Fill the gap between the two frame discs of a swimming robot with something that lifts at least 180 g in fresh water, down to 2 m. The gap is 8 mm high. From the robot's centre, the inner ends of four leg mounts stand at 93 mm, and cables pass outside 92 mm.

Screw heads stand in the gap and must stay clear:
- M3 heads on Ø7 washers at (±44.5, ±44.5), which also need a key from below;
- an M4 head on a Ø9 washer, 24 mm out at 210°;
- an M3 head on a Ø7 washer at (55.2, −65.1), again with a key from below.

The discs close over it when the frame is bolted up. Five are needed each year.

Lift comes from volume, so the disc takes all the room there is: Ø184, which stops 1 mm short of the mounts, and the full 8 mm of height. Less its holes that is about 210 cm³. In closed-cell foam of about 33 kg/m³ it lifts 210 × 0.967 = 203 g at the surface. The foam must be rigid, such as extruded polystyrene: at 2 m the water presses with 20 kPa, which takes less than 1% off its volume. A soft foam can lose up to a sixth; less its own 7 g it then lifts only 210 × 5/6 − 7 = 168 g, which is too little.

It is cut from sheet of the gap's thickness, 7.7 to 8 mm: thicker rigid foam would hold the discs apart, and at 7.7 mm it still lifts 195 g. The two discs shut it in, so it needs no glue or fastener.

Four Ø8 holes clear the washers of the M3 screws and let a key through. A Ø10 hole clears the M4 head and its washer. The last screw sits 85 mm from the centre, where a closed Ø10 hole would leave a strip of foam under 2 mm wide. That hole is a slot, open to the edge.

CAD program (CadQuery, mm):

```python
"""Core float. Foam between the two frame discs"""

import math
import cadquery as cq

DISC_GAP = 8
WEIGHT_R, WEIGHT_TURN = 24, 210  # the M4 head: its distance from the centre, and its angle
CORE_D = 184
CORE_HOLE = 10
KEY_HOLE = 8
BOX_SCREW = 44.5
STAND_R = 85
STAND_AT = -45
STAND_POST = (-11, -3)
STAND_SCREW = sum(STAND_POST) / 2


def polar(radius, angle):
    return radius * math.cos(math.radians(angle)), radius * math.sin(math.radians(angle))


def corners(half):
    return [(sx * half, sy * half) for sx, sy in ((1, 1), (-1, 1), (-1, -1), (1, -1))]


WEIGHT_AT = polar(WEIGHT_R, WEIGHT_TURN)
STAND_HOLE_R = math.hypot(STAND_R, STAND_SCREW)
STAND_HOLE_TURN = STAND_AT + math.degrees(math.atan2(STAND_SCREW, STAND_R))

core = cq.Workplane("XY").circle(CORE_D / 2).extrude(DISC_GAP)

# room for the screws' heads
core = (
    core.pushPoints(corners(BOX_SCREW))
    .circle(KEY_HOLE / 2)
    .cutBlind(DISC_GAP)
    .pushPoints([WEIGHT_AT])
    .circle(CORE_HOLE / 2)
    .cutBlind(DISC_GAP)
    .pushPoints([polar(STAND_HOLE_R + CORE_HOLE, STAND_HOLE_TURN)])
    .slot2D(3 * CORE_HOLE, CORE_HOLE, STAND_HOLE_TURN)
    .cutBlind(DISC_GAP)
)

result = core
```
